A levelling rod on a palletizing arm needs a fixed anchor on the turntable. Measure from the shoulder axis, with angles above level towards the rear. The rod's 12 mm pin must stand at 200 mm radius and 27.5°, square to the turntable's mounting face. That face has three M8 threads at 99 mm radius (-12°, 5° and 22°) and two 6 mm dowel holes at 106 mm (-3.5° and 13.5°). The rod pulls or pushes with up to 1 kN, 40 mm out from the face. The arm's hub, 72 mm in radius, turns inside, and the arm itself sweeps past 15 mm out from the face. The pin's place sets how level the gripper stays. Indoors; 300 a year.

All interfaces lie on one flat face, so a plate does the job. It is laser-cut from 12 mm S355; then the pin and dowel holes are reamed, because the pin's position governs the gripper's level and a cut edge is not accurate enough.

The rod pulls 34 mm beside the plate's middle, which bends it by 34 N m. Across the pin hole, 26 mm of the eye's 38 mm remain, so the section modulus is 26 × 12² / 6 = 624 mm³ and the stress 54 MPa. The plate widens from there to the screws. Its outer face leaves 3 mm to the passing arm, so the M8 screws are countersunk; a socket head on the top one would be struck. The inner edge follows an 84 mm radius and clears the hub by 12 mm. Two dowels fix the position, so the screws only clamp.

The model, in CadQuery:

```python
"""Rod bracket, drawn in the robot's place: x runs to the rear from the waist axis, z up from the floor.
The shoulder axis runs along y through x = -180, z = 467; the turntable's mounting face is y = 72, and the arm passes on the +y side."""

import math
import cadquery as cq

SHOULDER_X, SHOULDER_Z = -180, 467
REAR_LEVER, REAR_LEVER_ANGLE = 200, 27.5  # the rod's pin, from the shoulder axis
CLEARANCE = {3: 3.4, 4: 4.5, 5: 5.5, 6: 6.6, 8: 9, 10: 11, 12: 13.5}


def polar(radius, angle, centre=(0, 0)):
    return centre[0] + radius * math.cos(math.radians(angle)), centre[1] + radius * math.sin(math.radians(angle))


def circle_of(pcd, angles, centre=(0, 0)):
    return [polar(pcd / 2, a, centre) for a in angles]


SHOULDER = (SHOULDER_X, SHOULDER_Z)
ANCHOR = polar(REAR_LEVER, REAR_LEVER_ANGLE, SHOULDER)
BRACKET_Y = 72
BRACKET_THICK = 12
BRACKET_SCREWS = circle_of(198, (-12, 5, 22), SHOULDER)
BRACKET_DOWELS = circle_of(212, (-3.5, 13.5), SHOULDER)
BRACKET_LEAD = 4.6  # lead-in chamfer


def tangent(centre, radius, point, side):
    """Where a line from point touches a circle."""
    angle = math.degrees(math.atan2(point[1] - centre[1], point[0] - centre[0]) + side * math.acos(radius / math.dist(centre, point)))
    return polar(radius, angle, centre)


def bracket_blank():
    inner, eye, first, last = 84, 19, -18, 35
    tip, heel, knee = polar(inner, last, SHOULDER), polar(116, first, SHOULDER), (ANCHOR[0] + 13, ANCHOR[1] - 42)
    top, back = tangent(ANCHOR, eye, tip, -1), tangent(ANCHOR, eye, knee, 1)
    return (
        cq.Workplane("XZ", origin=(0, BRACKET_Y, 0))
        .moveTo(*back)
        .lineTo(*knee)
        .lineTo(*heel)
        .lineTo(*polar(inner, first, SHOULDER))
        .threePointArc(polar(inner, 0, SHOULDER), tip)
        .lineTo(*top)
        .threePointArc(polar(eye, 45, ANCHOR), back)
        .close()
        .extrude(-BRACKET_THICK)
        .edges("|Y")
        .filter(lambda e: math.dist((e.Center().x, e.Center().z), ANCHOR) > 30)
        .fillet(6)
    )


def on_face(spots):
    """Spots (x, z) in the coordinates of the ZX plane."""
    return [(z, x) for x, z in spots]


result = (
    bracket_blank()
    .copyWorkplane(cq.Workplane("ZX", origin=(0, BRACKET_Y + BRACKET_THICK, 0)))
    .pushPoints(on_face(BRACKET_SCREWS))
    .cskHole(CLEARANCE[8], CLEARANCE[8] + 2 * BRACKET_LEAD, 90)
    .pushPoints(on_face(BRACKET_DOWELS))
    .hole(6)
    .pushPoints(on_face([ANCHOR]))
    .hole(12)
)
```
